A wrist gear has to hang in the open bottom of a robot's wrist housing, and this piece holds it there. Heights count from the housing's lower face, which is 120 mm across, with a 98 mm bore and eight M4 threads, 11 mm deep, on a 110 mm circle. The gear's flange, 93 mm across, sits 3 mm above that face. Its body below the flange is 73 mm across, and its eight M5 screws on an 82 mm circle come down from above, reaching 10 mm below the flange. A rotating ring starts 15 mm below the face. The joint carries 160 N downward and up to 104 N m of twist. Water that enters the housing must drain. An M3 screw fixes a zero mark at the front, 5 mm below the face. On both circles the screws are evenly spaced, and the two nearest the front stand 22.5 degrees to either side of it. Quantity: 200 yearly.

Twist is the main load. Shared by eight screws at 55 mm radius, 104 N m puts 104 / 0.055 / 8 = 236 N on each, which friction under M4 heads holds. Aluminium 6061 is enough, and the shape is a turned ring with drilled holes.

It is 120 mm across, flush with the housing, and 10 mm thick below the face, which leaves 5 mm to the rotating ring. A 97.96 mm spigot rises 3 mm into the housing and forms the gear's seat. The 73 mm bore centres the gear's body. M5 threads run through the full 13 mm, so the gear is screwed down first and the whole drive then goes in from below on the M4 screws.

A 3 mm drain hole sits at the edge of the gear's flange, half uncovered. The M3 thread enters the rim radially, 7 mm deep.

The model, in CadQuery:

```python
"""J4 ring."""

import math
import cadquery as cq

LEAD = 0.5  # lead-in chamfers
SLIP = 0.04  # taken off a spigot
POINT = 140
PITCH = {3: 0.5, 4: 0.7, 5: 0.8, 6: 1, 8: 1.25, 10: 1.5, 12: 1.75}
CLEAR = {3: 3.4, 4: 4.5, 5: 5.5, 6: 6.6, 8: 9, 10: 11}

WAVE_D = 93
WAVE_BODY = 73
WAVE_HOLES = (82 / 2, 22.5, 360, 8)  # radius, start, angle, count
SHELL_R = 60
SHELL_SEAT = 98
RING_SCREWS = (110 / 2, 22.5, 360, 8)
J4_RING_H, J4_RING_SPIGOT = 10, 3  # the face on the housing is z = 0
SPIGOT_R = (SHELL_SEAT - SLIP) / 2
J4_RING_PROFILE = [
    (WAVE_BODY / 2, 1 - J4_RING_H),
    (WAVE_BODY / 2 + 1, -J4_RING_H),
    (SHELL_R - LEAD, -J4_RING_H),
    (SHELL_R, LEAD - J4_RING_H),
    (SHELL_R, -LEAD),
    (SHELL_R - LEAD, 0),
    (SPIGOT_R, 0),
    (SPIGOT_R, J4_RING_SPIGOT - LEAD),
    (SPIGOT_R - LEAD, J4_RING_SPIGOT),
    (WAVE_BODY / 2 + LEAD, J4_RING_SPIGOT),
    (WAVE_BODY / 2, J4_RING_SPIGOT - LEAD),
]
RING_BLOCK_Z = -J4_RING_H / 2


def block_thread(d, depth):
    """The tapped hole for the zero block's screw, in the front of the ring."""
    core = (d - PITCH[d]) / 2
    end = depth + 3 * PITCH[d]
    tip = end + core / math.tan(math.radians(POINT / 2))
    return (
        cq.Workplane("XZ", origin=(SHELL_R, 0, RING_BLOCK_Z))
        .polyline([(2, 0), (2, d / 2), (-depth, d / 2), (-depth, core), (-end, core), (-tip, 0)])
        .close()
        .revolve(360, (0, 0), (1, 0))
    )


top = cq.Workplane("XY", origin=(0, 0, J4_RING_SPIGOT))

result = (
    cq.Workplane("XZ")
    .polyline(J4_RING_PROFILE)
    .close()
    .revolve(360, (0, 0), (0, 1))
    .copyWorkplane(top)
    .polarArray(*RING_SCREWS)
    .hole(CLEAR[4])
    # lets water out of the open shell
    .copyWorkplane(top)
    .pushPoints([(-WAVE_D / 2, 0)])
    .hole(3)
    .copyWorkplane(top)
    .polarArray(*WAVE_HOLES)
    .hole(5)
    .cut(block_thread(3, 7))
)
```
